- Last link of a swimming snake robot: holds a joint's actuator and driver, and carries the fin. Two a year.
- Datum: joint axis; x aft, z up from the underside of the 3 mm arm that swings below.
- Actuator: Ø45 at z 4–36, Ø60 at z 36–74. It hangs from a plate (underside z 74) with M3 screws at x 34 and 42, y ±22.
- Arm: stop it at ±65° against 3.1 N m. Its flanks run from a Ø24 eye to x −34, y ±26.
- Driver tray: 64 × 53, base z 9, centre x 65; M3 threads at x 53 and 77.
- Deck: underside z 84; M3 at x 52 and 92, y ±22.
- Fin: hollow and flooded; root face x 98, with an opening 42 wide at z 20–66; pockets 28.6 wide, 12.3 deep, at z 0–9 and 64–72; M3 screws from above and below at x 104, y ±9.
- Cable Ø3.6: runs along the belly at z −2.2, rises at x 105.
- Pool water must run through.

So many interfaces at odd heights suit one sintered nylon piece, and two a year pay for no mould.

- A tub with a 5 mm floor and 3 mm walls joins everything. Its round front is a ring with a 45.6 mm hole that centres the actuator's foot.
- Ledges 9 mm deep carry the plate at z 74, deep enough for 8 mm insert holes.
- Two lugs under the ring stop the arm. They meet its flank 24 mm out, so they take 3.1 / 0.024 = 129 N. On a flat of 6.5 × 3 mm that is 7 MPa.
- Two tongues, 28 wide and 12 long, enter the fin's pockets. The lower one is slotted for the cable.
- A snap clip with a 3.5 mm eye grips the cable, between guards that reach 6 mm below the arm.
- Water runs through the open front and rear ends. Side windows of 40 × 24 save weight, as do two floor slots, 48 × 12, which the driver tray covers.

CAD program (build123d, mm):

```python
"""Tail frame."""

import math
from build123d import *

PITCH = 180
STOP = 65  # where the lower arm meets a lug; a joint finds its zero midway between the two
M3_CLEAR = 3.4
CSK_D = 6.8  # ISO 10642 M3
INSERT_D = 4
INSERT_L = 6
INSERT_HOLE = 8
PRINT_PLAY = 0.3
WIDTH = 60
WALL = 3
FRAME_Z, FLOOR_Z, COLLAR_Z, DECK_Z = 4, 9, 74, 84
WALL_X, LEDGE_X, POST_X, FRAME_END = 16, 29, 48, 146
BEAM_L, BEAM_H = 12, 9
SCREW_Y, LEDGE_Y = 22, 17
COLLAR_SCREWS = [(x, y) for x in (34, 42) for y in (-SCREW_Y, SCREW_Y)]
ARM_ROOT_W = 52
ARM_END_D = 24
ARM_SCREWS = [(x, y) for x in (130, 141) for y in (-19, 19)]
ARM_FLANK = math.degrees(math.atan2(ARM_ROOT_W / 2, FRAME_END - PITCH) - math.acos(ARM_END_D / 2 / math.hypot(PITCH - FRAME_END, ARM_ROOT_W / 2)))  # the way it faces
LUG, LUG_AT = (10, 8.5), 24  # thick and long, and how far along that flank: 3.1 N m press it with 130 N
FEET = 6  # lugs and guards reach this far below the lower arms, and keep the harness off the ground
TAIL_END, TONGUE_L, TONGUE_W, TONGUE_Z = 98, 12, 28, 66
DECK_SCREWS = {"arm": ARM_SCREWS, **{kind: [(x, y) for x in xs for y in (-SCREW_Y, SCREW_Y)] for kind, xs in (("head", (98, 140)), ("link", (52, 115)), ("tail", (52, 92)))}}
FIN_SCREWS = [(TAIL_END + TONGUE_L / 2, y) for y in (-9, 9)]
CORE_SPAN = {"head": (104, 128), "link": (56, 105)}
CASE_D = 45
BOARD_X = 65
TRAY_SCREWS = [(BOARD_X - 12, 0), (BOARD_X + 12, 0)]
BELLY_Z = -2.2
FORE_CLIP_X = BOARD_X
WELL_X = 105
HARNESS_SLOT = (8, 5)
CLIP_L, CLIP_WALL, CLIP_EYE, CLIP_MOUTH, CLIP_SLIT = 6, 1.2, 3.5, 3, 2.6  # each jaw opens 0.3, with 3.5 N
GUARD_T, GUARD_GAP = 4, 0.6
DOWN = (Align.CENTER, Align.CENTER, Align.MAX)


def level(z, points):
    return [(x, y, z) for x, y in points]


def block(x0, x1, y0, y1, z0, z1):
    return Solid.make_box(x1 - x0, y1 - y0, z1 - z0, Plane((x0, y0, z0)))


def frame_tub(front, end):
    """Floor, side walls and the rear beam."""
    with BuildPart() as tub:
        add(block(front, end, -WIDTH / 2, WIDTH / 2, FRAME_Z, DECK_Z))
        with BuildSketch(Plane.YZ.offset(front)):
            with Locations((0, FLOOR_Z)):
                Rectangle(WIDTH - 2 * WALL, DECK_Z, align=(Align.CENTER, Align.MIN))
        extrude(amount=end - front, mode=Mode.SUBTRACT)
        add(block(end - BEAM_L, end, -WIDTH / 2, WIDTH / 2, DECK_Z - BEAM_H, DECK_Z))
    return tub.part


def cable_clip(x):
    """Two thin jaws that hang from the floor between two guards; the harness snaps in from below, over their lead-in."""
    outside = CLIP_EYE / 2 + CLIP_WALL
    with BuildPart() as clip:
        with BuildSketch(Plane.YZ.offset(x)):
            with Locations((0, BELLY_Z)):
                Circle(outside)
                Rectangle(CLIP_SLIT + 2 * CLIP_WALL, FRAME_Z - BELLY_Z, align=(Align.CENTER, Align.MIN))
                Circle(CLIP_EYE / 2, mode=Mode.SUBTRACT)
                Rectangle(CLIP_SLIT, FRAME_Z - BELLY_Z, align=(Align.CENTER, Align.MIN), mode=Mode.SUBTRACT)
                Rectangle(CLIP_MOUTH, outside, align=(Align.CENTER, Align.MAX), mode=Mode.SUBTRACT)
            with Locations((0, BELLY_Z - CLIP_WALL)):
                Trapezoid(CLIP_MOUTH + outside, outside * math.sin(math.radians(60)), 60, align=(Align.CENTER, Align.MAX), mode=Mode.SUBTRACT)
            with Locations(*[(side * (outside + GUARD_GAP + GUARD_T / 2), FRAME_Z) for side in (-1, 1)]):
                Rectangle(GUARD_T, FRAME_Z + FEET, align=(Align.CENTER, Align.MAX))
        extrude(amount=CLIP_L / 2, both=True)
    return clip.part


def stop_lugs():
    """Under the foot ring; at STOP each lies flat on a flank of the lower arm of the link ahead."""
    with BuildPart() as lugs:
        with BuildSketch(Plane.XY.offset(FRAME_Z)):
            with Locations(Rot(0, 0, ARM_FLANK - STOP) * Pos((ARM_END_D + LUG[0]) / 2, LUG_AT)):
                RectangleRounded(*LUG, 1)
        extrude(amount=-FRAME_Z - FEET)
        chamfer(lugs.faces().sort_by(Axis.Z)[0].edges(), 0.5)
        mirror(about=Plane.XZ)
    return lugs.part


def driven_frame(end):
    """A tub with the foot ring and ledges that hold an actuator, and the seat of its driver."""
    with BuildPart() as frame:
        add(frame_tub(WALL_X, end))
        add(block(WALL_X, POST_X, -WIDTH, WIDTH, COLLAR_Z, DECK_Z), mode=Mode.SUBTRACT)
        for y0, y1 in ((LEDGE_Y, WIDTH / 2), (-WIDTH / 2, -LEDGE_Y)):
            add(block(LEDGE_X, POST_X, y0, y1, COLLAR_Z - BEAM_H, COLLAR_Z))
            add(block(POST_X, CORE_SPAN["link"][0], y0, y1, COLLAR_Z - BEAM_H, DECK_Z))
        with BuildSketch(Plane.XY.offset(FRAME_Z)):
            Circle(WIDTH / 2)
            Rectangle(WALL_X, WIDTH, align=(Align.MIN, Align.CENTER))
        extrude(amount=FLOOR_Z - FRAME_Z)
        with Locations((0, 0, FLOOR_Z)):
            CounterSinkHole(CASE_D / 2 + PRINT_PLAY, CASE_D / 2 + 1, FLOOR_Z - FRAME_Z, counter_sink_angle=90)
        with Locations(*level(COLLAR_Z, COLLAR_SCREWS)):
            Cylinder(INSERT_D / 2, INSERT_HOLE, align=DOWN, mode=Mode.SUBTRACT)
        with Locations(*[Location((x, y, FRAME_Z), (180, 0, 0)) for x, y in TRAY_SCREWS]):
            CounterSinkHole(M3_CLEAR / 2, CSK_D / 2, FLOOR_Z - FRAME_Z, counter_sink_angle=90)
        with BuildSketch(Plane.XY):  # slots that save weight, beside the tray's screws
            with Locations((BOARD_X, -15), (BOARD_X, 15)):
                SlotOverall(48, 12)
        extrude(amount=FLOOR_Z, mode=Mode.SUBTRACT)
        with BuildSketch(Plane.XZ):  # windows that save weight
            with Locations((BOARD_X + 3, 45)):
                RectangleRounded(40, 24, 5)
        extrude(amount=WIDTH, both=True, mode=Mode.SUBTRACT)
        add(cable_clip(FORE_CLIP_X))
        add(stop_lugs())
    return frame.part


def harness_slot(x0, x1, top):
    """The harness rises into the tail through its lower tongue and the fin's root"""
    return block(x0, x1, -HARNESS_SLOT[1] / 2, HARNESS_SLOT[1] / 2, 0, top)


with BuildPart() as frame:
    add(driven_frame(TAIL_END))
    add(block(TAIL_END - BEAM_L, TAIL_END, -WIDTH / 2, WIDTH / 2, TONGUE_Z, DECK_Z))
    for z0, z1 in ((FRAME_Z, FLOOR_Z), (TONGUE_Z, TONGUE_Z + INSERT_L)):  # tongues that carry the fin
        add(block(TAIL_END, TAIL_END + TONGUE_L, -TONGUE_W / 2, TONGUE_W / 2, z0, z1))
    add(harness_slot(WELL_X - HARNESS_SLOT[0] / 2, TAIL_END + TONGUE_L, FLOOR_Z), mode=Mode.SUBTRACT)
    with Locations(*level(DECK_Z, DECK_SCREWS["tail"]), *level(TONGUE_Z + INSERT_L, FIN_SCREWS)):
        Cylinder(INSERT_D / 2, INSERT_HOLE, align=DOWN, mode=Mode.SUBTRACT)
    with Locations(*[Location((x, y, FRAME_Z), (180, 0, 0)) for x, y in FIN_SCREWS]):
        CounterSinkHole(M3_CLEAR / 2, CSK_D / 2, FLOOR_Z - FRAME_Z, counter_sink_angle=90)

result = frame.part
```
